Each of the robot's two nose boxes is a folded cap of 2 mm steel, open on the side toward the monitor. We need a cheek to close that side for good. Two per robot, 120 a year.

Coordinates are y rearward and z up from the ground, in mm. The cap's front sheet has its back at y -608 and its lower edge at z 220. The underside of its sloping top runs from (-608, 382) through (-505, 449) to its end at (-460, 479). The fold between them has an inside radius of 2. On the cheek's far side from the monitor, 2 mm off, stands the hull's wall; its top edge rises from (-600, 378) to (-450, 470.7).

Two things stand in the cheek's plane: a tow bracket's ear, from y -590 to -535 and up to z 278, and the monitor's seat, from y -503 rearward at z 279 to 289. The box slides on from the front past both. The cheek carries no load but knocks and spray.

The cheek only closes a box, so it takes the cap's own metal and gauge: DC01, 2 mm, which welds without burning through either sheet. It is laser cut flat and coated after welding.

Its front and top edges follow the inside of the cap, with a 2 mm radius at the corner so that it seats in the fold.

The lower edge has to let the tow bracket in. A narrow strip, 14 mm wide, runs down behind the front sheet to z 220 and ends at y -594, 4 mm ahead of the ear. From there the edge runs at z 280, 2 mm above the ear. At y -505, 2 mm short of the monitor's seat, it steps up to z 300, 11 mm above the seat. Being flat, the same piece fits both boxes.

Over the seat the cheek runs on under the cap's top to y -462, 2 mm short of the top's end. A cheek that stops at y -505 over its full height leaves a gap 45 mm long and 13 to 14 mm high open to spray between the hull's wall and the cap's top.

The part in FreeCAD (millimetres):

```python
"""Nose cheek, drawn flat: x here is the brief's y, y is its z, and the thickness lies along z."""

import math
import FreeCAD as App
import Part
from FreeCAD import Vector

NOSE_Y = -610
NOSE_Z = (220, 383)
NOSE_T = 2
TOW_Z = 220
TOW_H = 58
TOW_Y = (-590, -535)
CREASE, DECK_SLOPE, DECK_END = (-342, 515), 0.29, -460


def outline(points):
    """A face from its corners; a third number rounds a corner."""
    spots, runs = [Vector(p[0], p[1], 0) for p in points], []
    for k, (p, spot) in enumerate(zip(points, spots)):
        if len(p) < 3:
            runs.append((spot, None, spot))
            continue
        size = p[2]
        back = (spots[k - 1] - spot).normalize()
        on = (spots[(k + 1) % len(spots)] - spot).normalize()
        half = back.getAngle(on) / 2
        leg = size / math.tan(half)
        crown = spot + (back + on).normalize() * (size / math.sin(half) - size)
        runs.append((spot + back * leg, crown, spot + on * leg))
    edges = []
    for (a, crown, b), (c, _, _) in zip(runs, runs[1:] + runs[:1]):
        if crown is not None:
            edges.append(Part.Arc(a, crown, b).toShape())
        edges.append(Part.makeLine(b, c))
    return Part.Face(Part.Wire(edges))


def deck_z(y):
    return CREASE[1] + DECK_SLOPE * (y - CREASE[0])


NOSE_TOP = (DECK_END - 1.5, deck_z(DECK_END) - 0.5)
NOSE_RISE = Vector(0, NOSE_TOP[0] - NOSE_Y, NOSE_TOP[1] - NOSE_Z[1]).normalize()

face, rise = NOSE_Y + NOSE_T, NOSE_RISE.z / NOSE_RISE.y
under = NOSE_Z[1] - NOSE_T / NOSE_RISE.y
cheek = outline([
    (face, NOSE_Z[0]),
    (TOW_Y[0] - 4, NOSE_Z[0]),
    (TOW_Y[0] - 4, TOW_Z + TOW_H + 2, 4),
    (-505, TOW_Z + TOW_H + 2, 4),
    (-505, 300, 4),
    (-462, 300, 4),
    (-462, under + rise * (-462 - NOSE_Y)),
    (face, under + rise * NOSE_T, NOSE_T),
]).extrude(Vector(0, 0, NOSE_T))  # the tail passes over the monitor's seat

result = cheek
Part.show(result)
```
